Please draw the panel that hides the drive wheel on each side of our shop-floor vehicle and closes the gap down to the floor.

Measure from the vehicle's centre line, the wheel axle's line and the floor. The outer face lies at 340 mm from the centre line. The floor plate's top is 143 mm high and its edge is at 334. It has two M5 threads at 308, 150 mm to each side of the axle. A light strip with a 2.5 mm foot lies on top of your part and shares these screws. The neighbouring panels end 201 mm to each side of the axle. Their lower edges are 40 mm above the floor and their ledges are 145 mm high, and yours should line up with both. The wheel housing rises above the floor plate out to 293.

It gets kicks, chips and coolant, and comes off for wheel changes. 200 a year.

One bend does the job: a wall that hangs down outside, and a ledge that lies on the floor plate. I use 2 mm DC01, laser-cut, bent and powder coated. The sheet's thickness brings the ledge from the plate at 143 up to its neighbours at 145, and the bend stiffens the upper edge.

The wall is 105 mm high, from 145 down to 40. The ledge reaches 44 mm inward, to 296, and so stops 3 mm short of the wheel housing. The panel is 398 mm long, which leaves a 2 mm gap to each neighbour, so it can be drawn off without touching them.

Two 5.5 mm holes at 308 take the light strip's screws. The panel needs no fasteners of its own, and once those two are out it comes off sideways. It weighs about 0.9 kg.

CAD program (build123d, mm):

```python
"""Side skirt."""

from functools import cache
from build123d import *

CLEARANCE = {3: 3.4, 4: 4.5, 5: 5.5, 6: 6.6, 8: 9, 10: 11}
HALF_W = 340
HALF_L = 600
SKIRT_Z = 40
LEDGE_Z = 145
SKIRT_SHEET = 2
DOOR_Y, DOOR_GAP = 200, 1
RIM_INSET = 44
BAND_INSET = 40
BAND_FOOT = 16


def half_section(*corners):
    """What is revolved about Z: corners (radius, z), or (radius, z, chamfer)."""
    points = []
    for before, (r, z, *size), after in zip(corners[-1:] + corners, corners, corners[1:] + corners[:1]):
        here = Vector(r, z)
        points += [here + (Vector(*to[:2]) - here).normalized() * size[0] for to in (before, after)] if size else [here]
    return Plane.XZ * Face(Wire.make_polygon(points))


def outline(*corners, plane=Plane.XY):
    """A flat shape: corners (x, y), or (x, y, radius)."""
    with BuildSketch() as shape:
        Polygon(*(corner[:2] for corner in corners), align=None)
        for x, y, radius in (corner for corner in corners if len(corner) > 2):
            fillet(shape.vertices().sort_by_distance((x, y, 0))[0], radius)
    return plane * shape.sketch.face()


def bent_strip(points, thickness, radius, plane=Plane.XY):
    """The edge of a bent sheet. The points run along one face, the metal lies to their left, radius is the inside one."""
    path = [Vector(p) for p in points]
    ways = [(b - a).normalized() for a, b in zip(path, path[1:])]
    near, far = [], []
    for point, a, b in zip(path, ways[:1] + ways, ways + ways[-1:]):
        other = point + Vector(-a.Y - b.Y, a.X + b.X) * (thickness / (1 + a.dot(b)))
        turn = a.cross(b).Z
        radii = [(), ()] if abs(turn) < 1e-9 else [(radius + thickness,), (radius,)][::1 if turn > 0 else -1]
        near.append((point.X, point.Y, *radii[0]))
        far.append((other.X, other.Y, *radii[1]))
    return outline(*near, *reversed(far), plane=plane)


def moved(frame, spots):
    return [frame * spot for spot in spots]


def hole_shape(*steps):
    return Solid.revolve(half_section((0, 0), *steps, (0, steps[-1][1])) if steps[-1][0] else half_section((0, 0), *steps), 360, Axis.Z)


def plain(d, depth):
    return hole_shape((d / 2, 0), (d / 2, -depth))


def clear(size, depth):
    return plain(CLEARANCE[size], depth)


def drill(spots, shape):
    with Locations(*spots):
        add(shape, mode=Mode.SUBTRACT)


BAND_X, BAND_Y = HALF_W - BAND_INSET, HALF_L - BAND_INSET
SIDE_BAND_SCREWS, END_BAND_SCREWS = (-520, -380, -240, -150, 150, 240, 390), (-130, 0, 130, 260)
BAND_SPOTS = [Pos(BAND_X + BAND_FOOT / 2, y, 0) for y in SIDE_BAND_SCREWS] + [Pos(x, -BAND_Y - BAND_FOOT / 2, 0) for x in END_BAND_SCREWS]


def at_height(spots, z):
    return moved(Pos(0, 0, z), spots)


@cache
def make_side_skirt():
    with BuildPart() as skirt:
        extrude(bent_strip([(HALF_W, SKIRT_Z), (HALF_W, LEDGE_Z), (HALF_W - RIM_INSET, LEDGE_Z)], SKIRT_SHEET, SKIRT_SHEET, Plane.XZ), DOOR_Y - DOOR_GAP, both=True)
        drill(at_height([spot for spot in BAND_SPOTS if abs(spot.position.Y) < DOOR_Y], LEDGE_Z), clear(5, SKIRT_SHEET))
    return skirt.part


result = make_side_skirt()
```
